- Purpose: hold the safety latch of a lifting hook shut, whichever way up the hook is, yet let a finger push it open.
- Datum: the axis of the latch's 4 mm rivet, with the hook upright.
- The rivet crosses a slot in the hook's lug. The slot is 5 mm wide, and its floor lies 6 mm from the axis.
- To one side, the hook's neck lies 6.8 mm from the axis, and can be reached 10 mm below it.
- To the other side, the inner face of the latch's web lies 12 mm from the axis and runs down past 60 mm.
- The latch weighs about 30 g, with its centre 29 mm from the rivet. It opens by 35.5° toward the neck.
- Dust and splashing water.
- 6,000 a year, two per hoist.

A torsion spring round the rivet fits the slot and needs no fixing of its own. It is coiled from 0.9 mm spring wire and oiled.

Its 3.4 turns take 4.3 mm of the 5 mm slot. The coil is 4.7 mm inside and shrinks to about 4.5 mm as the latch opens, so it never grips the 4 mm rivet. One leg, 11.5 mm long, rests on the neck below the slot. The other, 17.6 mm long, presses on the latch's web.

Fitted, it is wound up by 25°, or 0.436 rad. With 69 mm of working wire that gives 206,000 × 0.0322 × 0.436 / 69 = 42 N·mm. The latch's weight turns it with at most 0.3 N × 29 mm = 9 N·mm, so it shuts in any position.

Fully open, the torque is 102 N·mm and the wire bears about 1,420 MPa. That calls for a hard-drawn grade that breaks at about 2,000 MPa.

The model, in FreeCAD:

```python
"""Latch spring. Round the rivet, along z, with the upright hook's top toward +y and its neck toward +x; one leg on the latch's web, one on the hook's neck."""

import FreeCAD as App
import Part
from FreeCAD import Vector
from math import cos, radians, sin

LATCH_SPRING = (0.9, 2.8, 18.9, 3 * 360 + 129.2, (-1.7, 1.7), (11.5, 17.6))


def polar(r, angle, z=0):
    return Vector(r * cos(radians(angle)), r * sin(radians(angle)), z)


def spring_path(spring):
    """The wire's centre line: first leg, coil, second leg."""
    _, radius, start, wound, (z0, z1), legs = spring
    end = start + wound
    roots = polar(radius, start, z0), polar(radius, end, z1)
    tips = roots[0] + polar(legs[0], start - 90), roots[1] + polar(legs[1], end + 90)

    quarters = round(wound / 90)
    pitch = (z1 - z0) * 360 / wound
    rise = (z1 - z0) / quarters
    coil = []
    for k in range(quarters):
        quarter = Part.makeHelix(pitch, rise, radius)
        quarter.Placement = App.Placement(
            Vector(0, 0, z0 + k * rise),
            App.Rotation(Vector(0, 0, 1), start + k * wound / quarters),
        )
        coil.extend(quarter.Edges)

    first = Part.makeLine(tips[0], roots[0])
    second = Part.makeLine(roots[1], tips[1])
    return Part.Wire([first, *coil, second])


spring = LATCH_SPRING

path = spring_path(spring)
tip = polar(spring[1], spring[2], spring[4][0]) + polar(spring[5][0], spring[2] - 90)
profile = Part.Wire(Part.makeCircle(spring[0] / 2, tip, polar(1, spring[2] - 90)))

result = path.makePipeShell([profile], True, False)
Part.show(result)
```
